A robotic camera dolly runs at up to 8 m/s over floors, gravel and wet grass, and a puncture must not stop it. Its tyre has to roll 105 mm from the axle to the ground and carry 105 N, with 7 N m of drive torque at peak. The rim is 134 mm in diameter and 46 mm wide. Twelve round notches of 8 mm diameter lie in one of its edges, 8 mm deep, on a 135 mm circle. A metal disc of 148 mm diameter and 3 mm thickness is screwed to each side of the rim. The fork leaves 36 mm on each side of the wheel's middle. The yearly need is 360, and the mould should be simple.

Without air, the sidewalls must give. I mould the tyre in natural rubber with three rows of 48 cells in each side, 22 mm deep, which leaves thin webs and a solid 10 mm core in the middle. The cells stay open outward, so pins in two mould halves form them.

The tread is 54 mm wide and crowned. Two rows of 48 cross grooves, half a pitch apart, flank a plain middle band that rolls quietly. The floors of the grooves fall towards the axle as they run out to the shoulder, so the halves pull off sideways without slides. The crown falls faster, so the grooves are 2.8 mm deep at the middle band and run out to 0.2 mm at the shoulder.

The bore is 131.2 mm and stretches 2% onto the rim. The bead is 48 mm wide for a 46 mm rim, so each disc squeezes it by 1 mm. Friction alone might creep, so twelve lugs stand in the notches. They rise 2.1 mm from the bore, and the stretch lifts them by 1.4 mm, so they fill 2.1 mm of the 3.5 mm that the notches go towards the axle, with about 0.4 mm of play on each side at the root and more towards the tip. The lugs are round, so each bears near its root on the edge of its notch. That is enough: 7 N m at 67.5 mm is 104 N, under 9 N a lug, or 0.16 MPa of shear across its root of 7 x 8 mm. The flank leans 30 degrees there, so the edge also lifts each lug with 5 N. The discs hold it down: 4% of squeeze in rubber of about 3 MPa, on 3100 mm2 a side, is 370 N, and at a friction of 0.3 the two sides hold 220 N, or 18 N a lug.

The part in CadQuery (millimetres):

```python
"""Tyre."""

import math
import cadquery as cq

TYRE_R = 105
TIGHT = 0.04
TYRE_W, TYRE_BORE, TREAD_N = 27, 65.6, 48  # TYRE_W is half the width; the tyre is stretched onto the rim
GROOVE_W, GROOVE_CORNER = 6.2, 1.5  # the tread's two rows of grooves stand half a pitch apart
BEAD_SQUEEZE = 1  # each cover squeezes the tyre's bead by so much
TYRE_LUGS, TYRE_LUG = 12, (8, 135, 8)  # lugs in its bore lie in notches of the rim, and carry the drive: diameter, pitch circle and length
CELL_ROWS, CELL_DEPTH, CELL_WEB = ((75.4, 80.7), (81.9, 87.2), (88.4, 93.6)), 22, 1.3
RIM_W = 23
WHEEL_COVER = ((74, 26), (49, 26), (41, 31), (26, 31), (24, 34.5))


def polar(r, angle):
    return (r * math.cos(math.radians(angle)), r * math.sin(math.radians(angle)))


def ring_of(pcd, count, start=0):
    return [polar(pcd / 2, start + 360 * k / count) for k in range(count)]


RIM_NOTCHES = ring_of(TYRE_LUG[1], TYRE_LUGS, 180 / TYRE_LUGS)


def tyre_cells(z):
    """Three rows of cells; those of the outer row stand in pairs."""
    step = 360 / TREAD_N
    web = lambda r, width=CELL_WEB: math.degrees(width / 2 / r)
    cells = cq.Workplane("XY", origin=(0, 0, z))
    for row, (r0, r1) in enumerate(CELL_ROWS):
        for k in range(TREAD_N):
            a, b = step * (k + (row == 0) / 2), step * (k + 1 + (row == 0) / 2)
            wide = [(2.6, 4.6) if row == 2 and k % 2 == end else (CELL_WEB, CELL_WEB) for end in (0, 1)]
            corners = [polar(r0, a + web(r0, wide[0][0])), polar(r1, a + web(r1, wide[0][1])), polar(r1, b - web(r1, wide[1][1])), polar(r0, b - web(r0, wide[1][0]))]
            cells = cells.polyline(corners).close()
    return cells.extrude(CELL_DEPTH + 1)


def make_tyre():
    bead, w, shoulder = WHEEL_COVER[0][0] + 0.2, RIM_W + BEAD_SQUEEZE, (94.8, TYRE_W)
    tyre = (
        cq.Workplane("XZ")
        .moveTo(shoulder[0], -TYRE_W)
        .threePointArc((TYRE_R, 0), shoulder)
        .lineTo(bead, TYRE_W)
        .lineTo(bead, w)
        .lineTo(TYRE_BORE, w)
        .lineTo(TYRE_BORE, -w)
        .lineTo(bead, -w)
        .lineTo(bead, -TYRE_W)
        .close()
        .revolve(360, (0, 0, 0), (0, 1, 0))
    )
    lugs = (
        cq.Workplane("XY", origin=(0, 0, RIM_W - TYRE_LUG[2]))
        .pushPoints(RIM_NOTCHES)
        .circle((TYRE_LUG[0] + TIGHT) / 2)
        .extrude(TYRE_LUG[2])
    )
    cutter = (
        cq.Workplane("XZ")
        .moveTo(101.8, 5.5)
        .threePointArc((99.6, 16), (94.3, 27.5))
        .lineTo(110, 27.5)
        .lineTo(110, 5.5)
        .close()
        .extrude(GROOVE_W / 2, both=True)
        .edges("|X")
        .edges("<Z")
        .fillet(GROOVE_CORNER)
    )
    grooves = [
        cutter.rotate((0, 0, 0), (1, 0, 0), 180 * row).rotate((0, 0, 0), (0, 0, 1), 360 * (k + row / 2) / TREAD_N).val()
        for k in range(TREAD_N)
        for row in (0, 1)
    ]
    tyre = tyre.union(lugs).cut(cq.Workplane(obj=cq.Compound.makeCompound(grooves)))
    for z in (TYRE_W - CELL_DEPTH, -TYRE_W - 1):
        tyre = tyre.cut(tyre_cells(z))
    return tyre


result = make_tyre()
```
